A tilting camera head is top-heavy, and its small motor should not have to hold it up: a counterweight must supply at least 550 g·mm below the tilt axis. Take the line of sight, which crosses that axis, as datum, with z forward from the plate that the weight stands on. Above it lies a Ø23 mm lens barrel; the room's floor is at y = −23.5 mm, its sides are at x = ±12 mm with 5.5 mm corner radii, and a front cover closes it at z = 24 mm. Two M2 × 25 screws at (±8, −15.5) come from the front and find their thread from 2.5 to 6.5 mm behind the plate's face. The head shakes on rough roads; 400 a year.

The space under the lens is small, so density decides. Brass C360 gives about 35 g with its centre 17.9 mm below the axis, or 630 g·mm. The same block in aluminium would give only 200.

I mill it from plate, 22 mm wide and 10 mm high, from y = −12.8 to −22.8. It clears the lens barrel by 1.3 mm and the floor by 0.7 mm. Its lower corners have the room's 5.5 mm radius.

The block is 23.5 mm long, 0.5 mm short of the cover. Screw heads on its front face would hit that cover and leave no thread engaged, so the upper half steps back to 18.7 mm as a ledge for them. The 25 mm screws then reach 3.8 mm into the thread. The lower half keeps its full length, where each gram has the longest lever.

CAD program (FreeCAD, mm):

```python
"""Balance weight."""

import FreeCAD as App
import Part
from FreeCAD import Vector

CLEAR = {2: 2.4, 2.5: 2.9, 3: 3.4, 4: 4.5, 6: 6.6}  # ISO 273, medium
ROOM_CORNER = 5.5
CARRIER_SCREW_GRID = (16, 31)
WEIGHT_SIZE, WEIGHT_Y, WEIGHT_T, WEIGHT_LEDGE = (22, 10), -17.8, 23.5, 18.7


def corners(width, height):
    return [(i * width / 2, j * height / 2) for i, j in ((1, 1), (-1, 1), (-1, -1), (1, -1))]


CARRIER_SCREWS = corners(*CARRIER_SCREW_GRID)
WEIGHT_SCREWS = CARRIER_SCREWS[2:]

width, depth = WEIGHT_SIZE
weight = Part.makeBox(width, depth, WEIGHT_T, Vector(-width / 2, WEIGHT_Y - depth / 2, 0))
room_edges = [
    e for e in weight.Edges
    if abs(e.CenterOfMass.y - (WEIGHT_Y - depth / 2)) < 1e-4
    and abs(e.CenterOfMass.z - WEIGHT_T / 2) < 1e-4
]
weight = weight.makeFillet(ROOM_CORNER, room_edges)

# the screws' heads sit on this ledge
weight = weight.cut(Part.makeBox(width, depth, WEIGHT_T, Vector(-width / 2, WEIGHT_Y, WEIGHT_LEDGE)))

for x, y in WEIGHT_SCREWS:
    weight = weight.cut(Part.makeCylinder(CLEAR[2] / 2, WEIGHT_T + 2, Vector(x, y, -1)))

result = weight.removeSplitter()
Part.show(result)
```
